This plate joins an upper and a lower frame rail on the outside of a street washer's half frame; 120 a year, for both hands. Datum: the bulkhead where the rails start, and the lower rail's centre line.

The rails are 44.45 square, 238 apart and 783 long. Hitch pins of 20 mm cross both at 706, and M12 clamping screws at 754. A 63.5 mm square cross beam butts on the inside at 381, 98 up. It carries the steering actuator and brings up to 9.2 kN fore and aft. Two 19 mm bars that hold the fender stand on the outside at 65 and 548, 40 up. The fender's 100 × 4.76 tongue enters from outside at 306, its underside 208 up. A 1.9 kg inverter hangs inside at 151, 106 up, on M6 screws 134 × 104 apart. One M8 earth bolt sits at 296, 168 up. Expect spray.

Two rails alone would rack under the steering force, so the plate acts as a shear web between them. All its loads lie in its plane or are light, and 3 mm S355 is enough: round the beam's upper and lower edges, 9,200 N / (2 × 63.5 × 3.04 mm²) = 24 MPa.

Laser cutting makes outline and most holes in one go, and a flat plate serves either hand. It is 769.5 × 274. Top and bottom edges stop 4 mm short of the rails' outer faces, and the ends 6 and 8 mm short of the rails' ends, which leaves ledges for the welds.

The fender's tongue gets a slot 106 × 6, with room to slide in by hand after painting. The clamping screws' 13.5 holes are cut before welding, as nuts will cover them. The 20.5 pin holes are drilled afterwards, in line through the rails, because welding would shift them.

CAD program (build123d, mm):

```python
"""Side plate. The rails start at x = -248.53 and run towards -x; the lower rail's centre line is y = 272, and y points up."""

from build123d import *

AXLE_Y = -555
SIDES = (1, -1)
UP = (0, 0, 1)
WALL = 4
WAIST_Y = -235
RAIL_ZS = (272, 510)
T3 = 3.04
T10 = 9.53


def plate(thickness, corners, radius=3, holes=(), windows=()):
    """Flat plate on z = 0. A corner is (x, y) or (x, y, radius), a hole (x, y, d), a window (x, y, w, h, r)."""
    with BuildPart() as part:
        with BuildSketch() as outline:
            Polygon(*[c[:2] for c in corners], align=None)
            for corner in corners:
                if r := corner[2] if len(corner) > 2 else radius:
                    fillet(outline.vertices().sort_by_distance((*corner[:2], 0))[0], r)
            for x, y, d in holes:
                with Locations((x, y)):
                    Circle(d / 2, mode=Mode.SUBTRACT)
            for x, y, w, h, r in windows:
                with Locations((x, y)):
                    RectangleRounded(w, h, r, mode=Mode.SUBTRACT)
        extrude(amount=thickness, dir=UP)
    return part.part


def oblong(x0, x1, y0, y1):
    return [(x0, y0), (x1, y0), (x1, y1), (x0, y1)]


def grid(xs, ys, *rest):
    return [(x, y, *rest) for x in xs for y in ys]


def both_ways(*values):
    return [s * v for v in values for s in SIDES]


RECEIVER_HOLE = 20.5
PINCH_Y = -1003
PINCH_HOLE = 13.5
BULKHEAD_FACE = WAIST_Y - WALL
RAIL_START, RAIL_END = BULKHEAD_FACE - T10, -1032
STUB_PIN_Y = -955
INVERTER_AT, EARTH_AT = (-400, 378), (-545, 440)
TONGUE_Z, TONGUE_W = 480, 100  # the fender's bracket lies in a slot of the side plate
UNITS = {
    "Inverter": ((170, 140, 55), [(-50, 45, 24), (0, 45, 24), (35, 45, 14), (62, 45, 14)]),
    "Distribution box": ((330, 200, 110), [(-130, 60, 36), *grid((-75, -28, 8, 110), [60], 24), *grid((42, 68, 145), [60], 14), (-110, -60, 28), (0, -60, 20), (110, -60, 28)]),
    "Charger": ((280, 170, 85), [(-100, 50, 20), (100, 50, 28), (0, 50, 10), *grid((-50, 40), [50], 14)]),
    "Converter": ((190, 120, 55), [(-65, 35, 20), (-65, -35, 16), *grid((-25, 0, 25), [-35], 16), *grid([65], (35, -35), 14)]),
    "Tool driver": ((150, 100, 45), [(-45, 25, 16), (0, 25, 14), (45, -25, 18), (45, 25, 14)]),
    "Computer": ((260, 200, 85), grid((-70, -25, 20, 65), [75], 16)),
    "Safety controller": ((170, 110, 50), [*grid(range(-66, 67, 22), [30], 14), *grid(range(66, -45, -22), [-10], 14)]),
    "Modem": ((130, 90, 35), [(-35, 20, 14), *grid((-40, -20), [-30], 10)]),
    "Sensor node": ((300, 110, 40), [*grid(both_ways(130), (-36, -12, 12, 36), 14), *grid(both_ways(90, 55, 20), [-36], 14), *grid((-70, -25, 25, 70), [36], 18), (0, 0, 14)]),
}
BOLT_INSET = 18
UNIT_FLANGE = (20, 4)  # reach and thickness of the flanges by which the units in DECK_UNITS are screwed down; the inverter has none
DECK_UNITS = {"Distribution box": (-130, -560), "Charger": (-170, -815), "Converter": (220, -520), "Tool driver": (190, -800)}


def unit_bolts(name):
    w, d, _ = UNITS[name][0]
    return grid(both_ways(w / 2 - BOLT_INSET), both_ways((d + UNIT_FLANGE[0]) / 2 if name in DECK_UNITS else d / 2 - BOLT_INSET))


holes = [*grid([STUB_PIN_Y], RAIL_ZS, RECEIVER_HOLE), *grid([PINCH_Y], RAIL_ZS, PINCH_HOLE), (*EARTH_AT, 9),
         *((INVERTER_AT[0] + x, INVERTER_AT[1] + y, 6.6) for x, y in unit_bolts("Inverter"))]

result = plate(T3, oblong(RAIL_END + 6, RAIL_START - 8, RAIL_ZS[0] - 18, RAIL_ZS[1] + 18), 3, holes, [(AXLE_Y, TONGUE_Z + 3, TONGUE_W + 6, 6, 1)])
```
